Base of an optical encoder at the warm end of a motor. It holds the detector still under a turning glass disc. Datum: its mounting plane and the shaft axis; mm; angles from the cable side.
- Bracket: three faced mounts at radius 28.5, 90/210/330°, M2.5 screws; round pilot 20 across, reaching 1.5 up.
- During setting it must shift 0.3 every way, then be clamped.
- Detector board, 0.8 thick, with its underside at 2. Locating holes of 1.6 at radius 21, 166° and radius 13, 224°. Ten pin tails stand out 1.5 below it, in a 2 × 5 field of 1.27 pitch at radius 20.8, 217°.
- Disc: 36 across, from 4.3 to 5.3.
- Main board: 50 across, underside at 7.5, three 2.2 × 6.5 tapping screws at radius 21.2, 30/150/270°.
- 20,000 a year.

Any creep or warping here moves the detector under its tracks. I mould it in PPS with 40% glass, which keeps its size when warm, and parts the mould at the mounting plane.

A plate 2 mm thick and 50 mm across lies on the mounts with three ears. Its middle hole is 20.6 and the screw holes 3.1, which gives the 0.3 mm of float on pilot and screws alike.

Three posts carry the main board at 7.5. They are 5 mm thick and stand 0.7 mm outside the disc. Their 1.86 mm holes, drafted by half a degree, run right through the plate, so the tapping screws never bottom.

Two 1.5 mm pegs place the detector board, which is then glued. They are 1.1 mm high, so they show through it. A window of 3.4 × 7.2 mm frees the pin tails and their solder.

The part in build123d (millimetres):

```python
"""Encoder housing."""

import math
from build123d import *

DRAFT_PLASTIC = 0.5
HUB_PILOT_D = 20
MOUNT_R = 28.5
MOUNT_ANGLE = 90
HOUSING_T = 2
ENCODER_D = 50
EAR_W = 7
POST_R, POST_D, POST_H, POST_ANGLE, POST_HOLE = 21.2, 5, 5.5, 30, 1.8
DETECTOR_T = 0.8
DETECTOR_PEGS, PEG_D = [(21, 166), (13, 224)], 1.5  # radius, angle
HOUSING_FLOAT = 0.3  # each way, on its pilot and its screws
HEADER_R = 20.8
HEADER_ANGLE = 217
ON_FLOOR = (Align.CENTER, Align.CENTER, Align.MIN)


def polar(r, angle):
    return r * math.cos(math.radians(angle)), r * math.sin(math.radians(angle))


def circle_of(r, count, first=0):
    return [polar(r, first + k * 360 / count) for k in range(count)]


MOUNTS, POSTS = circle_of(MOUNT_R, 3, MOUNT_ANGLE), circle_of(POST_R, 3, POST_ANGLE)
HEADER = Rot(0, 0, HEADER_ANGLE) * Pos(HEADER_R, 0)
PEGS = [polar(*peg) for peg in DETECTOR_PEGS]

with BuildPart() as housing:
    with BuildSketch():
        Circle(ENCODER_D / 2)
        with PolarLocations(MOUNT_R - EAR_W / 2, 3, MOUNT_ANGLE):
            SlotCenterToCenter(EAR_W, EAR_W)
        Circle(HUB_PILOT_D / 2 + HOUSING_FLOAT, mode=Mode.SUBTRACT)
        with Locations(*MOUNTS):
            Circle(2.5 / 2 + HOUSING_FLOAT, mode=Mode.SUBTRACT)
        with Locations(HEADER):
            RectangleRounded(3.4, 7.2, 0.8, mode=Mode.SUBTRACT)
    extrude(amount=HOUSING_T)
    with BuildSketch(Plane.XY.offset(HOUSING_T)):
        with Locations(*POSTS):
            Circle(POST_D / 2)
    extrude(amount=POST_H, taper=DRAFT_PLASTIC)
    with BuildSketch(Plane.XY.offset(HOUSING_T + POST_H)):
        with Locations(*POSTS):
            Circle(POST_HOLE / 2 + 0.03)
    extrude(amount=-HOUSING_T - POST_H, taper=DRAFT_PLASTIC, mode=Mode.SUBTRACT)
    with Locations(*[(*peg, HOUSING_T) for peg in PEGS]):
        Cylinder(PEG_D / 2, DETECTOR_T + 0.3, align=ON_FLOOR)

result = housing.part
```
